We need the plate that carries a welding robot on its steel column. Datum: centre of the upper face, x forward, y left.

- Below: a 260 mm square tube with a 6 mm wall, welded on all round. Its other end is already closed.
- Above: the robot's cast foot, 283 mm square, with 18 mm holes at x, y = ±125. Behind it the casting's connector box, 206 mm wide, also stands on the plate, as far back as x = -182. Foot and washer together are 16 mm thick. An emergency stop puts about 3,080 N m on the robot's shoulder axis, which lies 450 mm above the plate and 150 mm out from its middle, and turns with the robot.
- Three stop blocks, 44 x 30 mm, each held by one M12 at (112, 156.5), (-112, -156.5) and (-156.5, -128). They touch the foot's edges, so that a replacement robot lands in the same place.
- An earth lead with an M6 ring at (-166, 124).

The shop floor is dusty and sees spatter. 1,500 a year.

The foot's bolts stand at ±125 mm, exactly over the column's wall and weld. Through holes would open into the seam, so all threads are blind. That sets the thickness: an M16 drilled 20 mm deep, plus its point, leaves about 2.5 mm in a 25 mm plate.

An emergency stop tilts the foot with the shoulder's 3,080 N m and also with the arm's push on the shoulder, 474 mm from the datum. The stretched arm's mass lies on average farther than that from the shoulder, so the push adds less than another 3,080 N m. The two together put at most 6,160 / (2 x 0.25) = 12.3 kN on each of two bolts, or 6,160 / 0.354 = 17.4 kN on one when the arm points over a corner, which is light work for an M16 with 14 mm in the steel.

The plate is S235, which welds easily, laser-cut to 380 mm square with 25 mm corners cut off. That leaves room for the stop blocks outside the foot. Drilling and tapping come after welding, so that heat cannot pull the pattern out of place, and paint comes last, with the threads and the earth lead's spot masked. A 30 mm hole in the middle vents the column, which would otherwise be shut at both ends.

The part in FreeCAD (millimetres):

```python
"""Pedestal top. The origin is the centre of the lower face, 25 mm below the brief's datum; z looks up."""

import math
import FreeCAD as App
import Part
from FreeCAD import Vector

PITCH = {3: 0.5, 4: 0.7, 5: 0.8, 6: 1, 8: 1.25, 10: 1.5, 12: 1.75, 16: 2}
TOP_T = 25
TOP_PLATE, TOP_CORNER = 380, 25
LOCATOR = (44, 30, 20)
FOOT = 283
FOOT_BOLTS = 250
LOCATORS = [App.Rotation(Vector(0, 0, 1), side).multVec(Vector(along, (FOOT + LOCATOR[1]) / 2, 0))
            for side, along in ((0, 112), (180, 112), (90, -128))]  # the third, behind the foot
PEDESTAL_EARTH = (-166, 124)


def up(height):
    return Vector(0, 0, height)


def octagon(across, cut):
    a, b = across / 2, across / 2 - cut
    return [Vector(x, y, 0) for x, y in ((a, -b), (a, b), (b, a), (-b, a), (-a, b), (-a, -b), (-b, -a), (b, -a))]


POINT = math.tan(math.radians(20)) / 2  # a 140 degree drill point, in diameters


def drilled(places, d, depth):
    tools = []
    for p in places:
        floor = p - up(depth)
        tools.append(Part.makeCylinder(d / 2, depth, floor))
        tools.append(Part.makeCone(0, d / 2, POINT * d, floor - up(POINT * d)))
    return tools


def tapped(places, size, depth, drill_depth=0):
    return (drilled(places, size - PITCH[size], drill_depth or depth + 3 * PITCH[size])
            + [Part.makeCylinder(size / 2, depth, p - up(depth)) for p in places])


FOOT_HOLES = [Vector(x * FOOT_BOLTS / 2, y * FOOT_BOLTS / 2, 0) for x in (-1, 1) for y in (-1, 1)]
points = octagon(TOP_PLATE, TOP_CORNER)
plate = Part.Face(Part.makePolygon(points + points[:1])).extrude(up(TOP_T))
vent = Part.makeCylinder(30 / 2, TOP_T)
TOP_CUTS = (tapped([p + up(TOP_T) for p in FOOT_HOLES], 16, 17, 20) + tapped([p + up(TOP_T) for p in LOCATORS], 12, 18, 21)  # blind, so that none opens on the column's weld
            + tapped([Vector(*PEDESTAL_EARTH, TOP_T)], 6, 12))

result = plate.cut([vent] + TOP_CUTS).removeSplitter()
Part.show(result)
```
